- Covers the connector panel of a motor with a built-on drive and gives its legends a surface.
- It lies in a recess 79.6 × 40.6 mm and 0.4 mm deep, from 18.2 to 97.8 mm behind the motor's mounting face. The recess has 3.8 mm corners at the front and 0.8 mm at the rear.
- The recess crosses a seam at 84 mm. The part behind the seam is a cover that comes off for repairs while the overlay stays.
- Connectors stand through it or are reached through it, all on the centre line, given as station × width:
  - switch header, 25.4 to 33.0 × 26.9 mm
  - two jacks side by side, 34.55 to 51.65 × 33.5 mm
  - supply header, 74.5 to 83.1 × 30.5 mm; its plug, 20.5 mm wide, overhangs the film forward to 68.3 mm
  - service port behind it, middle at 91.9 mm, 2.6 × 7.5 mm
- Dry indoor use, handled by fitters.

Polycarbonate film of 0.4 mm fills the recess, proud only by the thickness of its adhesive, some 0.05 mm, and bends without cracking when the cover slides under it. One stroke of a steel-rule die cuts outline and windows.

At 79 × 40 mm the film has 0.3 mm of play all round. Its front corners are rounded to 3.5 mm and the rear ones to 0.5 mm, to follow the recess.

Switch header and jacks are only 1.55 mm apart, too little for a sound web, so they share one stepped window. The supply header has its own, which leaves 4.45 mm of film on each side. The service port gets a window of 3.8 × 8.3 mm.

Between jacks and supply header 22 mm stay whole. The supply plug hides the last 6 mm of them, so legends go on the 16 mm behind the jacks, from 52 to 68 mm. Adhesive goes only on the part before the seam; the last 13.5 mm lie dry on the cover.

The part in FreeCAD (millimetres):

```python
"""Panel overlay."""

import FreeCAD as App
import Part
from FreeCAD import Vector

WINDOW_PLAY = 0.3
FILM, OVERLAY_W, OVERLAY_R, OVERLAY_AT, OVERLAY_END_AT = 0.4, 40, 3.5, 18.5, 97.5
DRIVE_AT = 93.2
IO_AT = 29.5
IO_HEADER = dict(front=-4.1, back=3.5, width=26.9, height=10.1)
JACK_AT, JACK_PITCH = 43.1, 17
JACK_L = 17.1
JACK_W = 16.5
POWER_AT = 79.3
POWER_HEADER = dict(front=-4.8, back=3.8, width=30.5, height=12)
USB_T = 2.6
USB_WINDOW_W, USB_WINDOW_L = 8.3, 3.8
USB_AT = DRIVE_AT - USB_T / 2


def block(start, length, width):
    """A block as thick as the film, from x = start, centred on y = 0."""
    return Part.makeBox(length, width, FILM, Vector(start, -width / 2, 0))


def upright_edges(shape):
    return [e for e in shape.Edges if e.BoundBox.ZLength > FILM / 2]


def overlay_plan():
    plan = block(OVERLAY_AT, OVERLAY_END_AT - OVERLAY_AT, OVERLAY_W)
    middle = (OVERLAY_AT + OVERLAY_END_AT) / 2
    plan = plan.makeFillet(OVERLAY_R, [e for e in upright_edges(plan) if e.CenterOfMass.x < middle])
    return plan.makeFillet(0.5, [e for e in upright_edges(plan) if e.CenterOfMass.x > OVERLAY_END_AT - 0.01])


def panel_windows(power_end_at):
    """One window for the I/O header and both jacks, one for the power header."""
    play = WINDOW_PLAY
    io = block(IO_AT + IO_HEADER["front"] - play, JACK_AT - IO_AT, IO_HEADER["width"] + 2 * play)
    jack_l = JACK_L + 4 * play
    jacks = block(JACK_AT - play - jack_l / 2, jack_l, JACK_PITCH + JACK_W + 2 * play)
    start = POWER_AT + POWER_HEADER["front"] - play
    power = block(start, power_end_at - start, POWER_HEADER["width"] + 2 * play)
    windows = [io.fuse(jacks).removeSplitter(), power]
    return [w.makeFillet(0.3, upright_edges(w)) for w in windows]


film = overlay_plan()
for window in panel_windows(POWER_AT + POWER_HEADER["back"] + WINDOW_PLAY):
    film = film.cut(window)
usb_window = block(USB_AT - USB_WINDOW_L / 2, USB_WINDOW_L, USB_WINDOW_W)
film = film.cut(usb_window.makeFillet(0.5, upright_edges(usb_window)))

result = film
Part.show(result)
```
